Two latches hold a 0.7 kg battery under a hammer drill; squeezing both with finger and thumb frees it. One design serves both sides, so 60,000 a year are needed. Heights are from the battery's underside, widths from its middle.

- Foot: glued in a slot of the PC-ABS shell, 23.2 mm wide and 1.86 mm thick, inner face at 35.4, from 2.2 up to 18 high.
- Button: reached through a window 24 mm wide, from 26.5 to 49.8 high, in a wall whose outside is at 39.
- Hook: comes up through an opening in the battery's top, 23.8 mm long, between 29.1 and 36.3 from the middle.
- Tool: the hook catches an edge at 34.1, whose upper face rises outward with its draft and is 54.85 high there.
- The battery must click in by a plain push, and stay in when the tool is shaken or knocked.
- There is no room for a separate spring.

With no room for a spring, the latch is its own. Foot, leg, button and hook are one PC-ABS V0 moulding, which also glues well to the shell. All of it is one profile, 23 mm wide, so it is moulded on its side without slides.

The leg is 1.8 mm thick and mainly bends between the socket's top at 18 mm and the button at 27 mm. I estimate 4 N at the hook to bend it clear. Over 37 mm that makes about 12 MPa at the root, low enough for daily use.

The hook reaches out to 36.0, a catch of 1.9 mm, and lies 0.2 mm above the edge. That is too little: the latch is 53 mm high and can come out 0.2 mm short by itself, and then the hook may not spring out. The hook's underside and tip must go up by 0.3 mm, while its top stays, 0.3 mm under the tool's roof. Its upper side slopes at 35° from the push, 38° after that change, so the tool's edge bends it in. Its underside is flat, so a pull on the battery can't open it.

The button's face stands 0.2 mm proud of the wall and has three grooves for the fingertip.

The part in CadQuery (millimetres):

```python
"""Battery latch. A springy leg, a button and a hook; y is taken from the middle of the pack."""

import math

import cadquery as cq

AXIS = 224  # the spindle above the floor
WALL = 2.5
FOOT_Z = -172
PACK = (80, 78)
PACK_WALL = 2.2
PACK_H = AXIS + FOOT_Z
LATCH_W = 23
LATCH_Z = (27, 49.3)
LEDGE = (34.1, 2.5)
LATCH_LEG = (35.4, 37.2)
CATCH = 1.9


def inset(points, distance):
    """Move the sides of a counterclockwise polygon inward, keeping its corners sharp."""
    moved = []
    for i, (x, y) in enumerate(points):
        before, after = points[i - 1], points[(i + 1) % len(points)]
        a = cq.Vector(before[1] - y, x - before[0]).normalized()
        b = cq.Vector(y - after[1], after[0] - x).normalized()
        shift = (a + b) * (distance / (1 + a.dot(b)))
        moved.append((x + shift.x, y + shift.y))
    return moved


(low, high), hook, face = LATCH_Z, PACK_H + LEDGE[1] + 0.55, PACK[1] / 2 + 0.2
(inner, outer), shank, tip = LATCH_LEG, LEDGE[0] - 0.2, LEDGE[0] + CATCH

grooves = []  # finger grooves
for k in range(3):
    z = low + 6 + 5.5 * k
    grooves += [(face, z - 0.9), (face - 0.8, z - 0.9), (face - 0.8, z + 0.9), (face, z + 0.9)]

profile = [
    (inner, PACK_WALL), (outer, PACK_WALL), (outer, low), (face, low), *grooves, (face, high), (shank, high), (shank, hook), (tip, hook), (tip, hook + 0.5),
    (shank - 0.3, hook + 3.9), (shank - 2, hook + 3.9), (shank - 2, high - WALL), (face - 2.4, high - WALL), (face - 2.4, low + 3), (inner, low + 0.5),
]
side = inset(profile, LATCH_W / 2 * math.tan(math.radians(0.5)))

# widest in the middle, with a draft of 0.5 degrees to both sides
latch = (
    cq.Workplane("YZ", origin=(-LATCH_W / 2, 0, 0))
    .polyline(side).close()
    .workplane(offset=LATCH_W / 2)
    .polyline(profile).close()
    .workplane(offset=LATCH_W / 2)
    .polyline(side).close()
    .loft(ruled=True)
)

result = latch
```
